Operators of a wafer stage read and set its vacuum switch at the side of the carriage plate, so the switch needs a holder there that turns its display outwards and 25° up. The plate's upright edge, 88 mm from the turning axis, has two M4 threads 57 and 81 mm along from the axis, 9 mm below the plate's top, and a ring 184 mm in diameter turns from 31 to 40 mm above that top. The switch measures 30 x 30 x 25 mm; its back has a central port 12 mm across and 17 mm long, two M3 threads on a diagonal, 10 mm from the centre each way, and a 4 x 9 mm cable socket 12 mm above the centre and 3 mm to the side, away from the upper thread. It works in a clean room and may be pushed on its front with 100 N; build 60 a year.

The switch has to lean back without its holder reaching the turning ring. A strip of 304 stainless, 40 mm wide and 2 mm thick, does this with two bends, and it needs no coating in a clean room. It is laser cut and bent to inside radii of one thickness.

The first leg lies on the plate's edge. A 65° bend leads the strip 13.6 mm outwards, and a 90° bend back gives the last leg its 25° lean. Without that step outwards, the 32 mm leg would lean 13.5 mm in over the plate and bring its corner to √(74.5² + 52²) = 91 mm from the axis, inside the ring's 92 mm.

A push of 100 N at the switch's top edge acts 36 mm from the plate's upper edge: 3,600 N·mm over 40 x 2²/6 = 27 mm³ is about 130 MPa, below the steel's yield of roughly 200 MPa. A 13 mm hole clears the port, and a notch open at the leg's end clears the cable socket.

The part in CadQuery (millimetres):

```python
"""Switch bracket, drawn upside down: -Z is up in use, and -X points outwards.

The origin is on the plate's upright edge, at the underside of the 17 mm plate, 72 mm along from the turning axis.
"""

import math

import cadquery as cq

LEAD_IN = 0.5
CLEAR = {3: 3.4, 4: 4.5, 5: 5.5, 6: 6.6}  # ISO 273, medium
PLATE_T = 17
EDGE_Z, SWITCH_SCREWS_Y = 9, (57, 81)
SHEET_T, SHEET_R = 2, 2
SHEET_W, SHEET_Y, SHEET_LEGS, SHEET_BEND = 40, 72, (20, 15, 32), 65
SWITCH_Y = 77
SWITCH_ALONG = 18
PORT_D = 12
SWITCH_SCREWS, SWITCH_LEAD, LEAD_NOTCH = ((-10, 10), (10, -10)), (12, 3), (7, 11)
BEND = math.radians(SHEET_BEND)
SHEET_SLOPE = cq.Vector(-math.sin(BEND), -math.cos(BEND))  # along the middle leg
SHEET_WAY = cq.Vector(math.cos(BEND), -math.sin(BEND))  # along the last leg, square to the middle one
SHEET_KNEE = cq.Vector(0, -SHEET_LEGS[0])
SHEET_ELBOW = SHEET_KNEE + SHEET_SLOPE * SHEET_LEGS[1]
SHEET_END = SHEET_ELBOW + SHEET_WAY * SHEET_LEGS[2]


def switch_seat():
    """The outer face of the bracket's last leg, x along the leg."""
    middle = SHEET_ELBOW + SHEET_WAY * SWITCH_ALONG + SHEET_SLOPE * SHEET_T
    return cq.Plane(
        origin=(middle.x, SWITCH_Y - SHEET_Y, middle.y),
        xDir=(SHEET_WAY.x, 0, SHEET_WAY.y),
        normal=(-SHEET_WAY.y, 0, SHEET_WAY.x),
    )


seat = switch_seat()
knee_back = SHEET_KNEE + cq.Vector(-SHEET_T, SHEET_T * math.tan(BEND / 2))
elbow_back = SHEET_ELBOW + (SHEET_SLOPE - SHEET_WAY) * SHEET_T
end_back = SHEET_END + SHEET_SLOPE * SHEET_T

bracket = (
    cq.Workplane("XZ", origin=(0, SHEET_W / 2, 0))
    .polyline([
        (0, 0), SHEET_KNEE, SHEET_ELBOW, SHEET_END,
        end_back, elbow_back, knee_back, (-SHEET_T, 0),
    ])
    .close()
    .extrude(SHEET_W)
)
for corner, radius in (
    (SHEET_KNEE, SHEET_R + SHEET_T),
    (knee_back, SHEET_R),
    (SHEET_ELBOW, SHEET_R),
    (elbow_back, SHEET_R + SHEET_T),
):
    bracket = bracket.edges(
        cq.selectors.NearestToPointSelector((corner.x, 0, corner.y))
    ).fillet(radius)

bracket = (
    bracket
    .copyWorkplane(cq.Workplane("YZ"))
    .pushPoints([(y - SHEET_Y, EDGE_Z - PLATE_T) for y in SWITCH_SCREWS_Y])
    .hole(CLEAR[4], 2 * SHEET_T)
    .copyWorkplane(cq.Workplane(seat))
    .circle(PORT_D / 2 + LEAD_IN)
    .pushPoints(SWITCH_SCREWS)
    .circle(CLEAR[3] / 2)
    .pushPoints([SWITCH_LEAD])
    .rect(*LEAD_NOTCH)
    .cutBlind(2 * SHEET_T)
)

result = bracket
```
